Near its cable lug, the neutral conductor of a 600 V plug-in unit needs a firm, insulated foot on the earthed steel back.

Datum: the inner face of the back, directly under the conductor's fixing screw.
- Conductor: a copper bar 25 mm wide, running along the duct, with its underside at 21.5 mm. A 4.2 mm tapping screw comes down through it and reaches 11 mm below that face.
- Back: two M5 studs, 27 mm to each side of the datum across the duct, standing 13.5 mm high. The back's outside lies flat on the duct, so nothing may pass through it.
- Keep at least 8 mm through air between the conductor and any earthed metal, nuts included.
- The mount steadies the bar while a fitter bends and clamps a cable of up to 250 kcmil beside it.
- The copper runs warm; the air is dry.
- 1,500 units a year, one in each.

The foot has to hold live copper 21.5 mm off an earthed plate, using only studs that stand up from that plate. It is compression moulded in glass polyester, which insulates and keeps its grip on a screw in warm surroundings.

A flange 70 × 16 mm and 7 mm thick spreads out to the two studs through 5.6 mm holes. With a washer and nut on top, the stack reaches 12.2 mm, within the studs' 13.5 mm.

Between them a 22 × 12 mm post rises to the bar. Because the studs are 27 mm out, the bar's edge stays more than 13 mm through air from the nearest nut.

The screw's pilot hole is 3.8 mm wide and 13 mm deep, 2 mm deeper than the screw reaches. It stops 8.5 mm above the steel, so solid plastic closes it below. Nearly 4 mm of wall stands on its thinner sides. Every upright face has draft, and the part leaves a two-part mould without cores from the side.

The part in OpenSCAD (millimetres):

```openscad
// Neutral mount.

$fn = 96;

SHEET = 1.52;
DRAFT = 0.5;
PANEL_Z = 8.5;
NEUTRAL_Z = 23;
MOUNT_SPAN = 54;

eps = 0.01;

// A rounded rectangle at z0, drawn to z1.
module block(xs, ys, z0, z1, taper, r) {
    h = z1 - z0;
    translate([0, 0, z0])
        hull()
            for (x = [xs[0] + r, xs[1] - r], y = [ys[0] + r, ys[1] - r])
                translate([x, y, 0])
                    cylinder(h = h, r1 = r, r2 = r - h * tan(taper));
}

function span(middle, size) = [middle - size / 2, middle + size / 2];

// Round holes, open at z0 and narrowing down to z1.
module rounds(points, d, z0, z1, taper) {
    for (p = points)
        translate([p[0], p[1], z1])
            cylinder(
                h = z0 - z1 + eps,
                r1 = d / 2 - (z0 - z1) * tan(taper),
                r2 = d / 2 + eps * tan(taper)
            );
}

function grid(xs, ys) = [for (x = xs, y = ys) [x, y]];

CENTRE = [[0, 0]];

top = NEUTRAL_Z - SHEET;

difference() {
    union() {
        block(span(0, 16), span(0, MOUNT_SPAN + 16), 0, PANEL_Z - SHEET, taper = 1, r = 5);
        block(span(0, 12), span(0, 22), PANEL_Z - SHEET, top, taper = 1, r = 3);
    }
    rounds(CENTRE, 3.8, top, top - 13, DRAFT);
    rounds(grid([0], span(0, MOUNT_SPAN)), 5.6, PANEL_Z - SHEET, -eps, DRAFT);
}
```
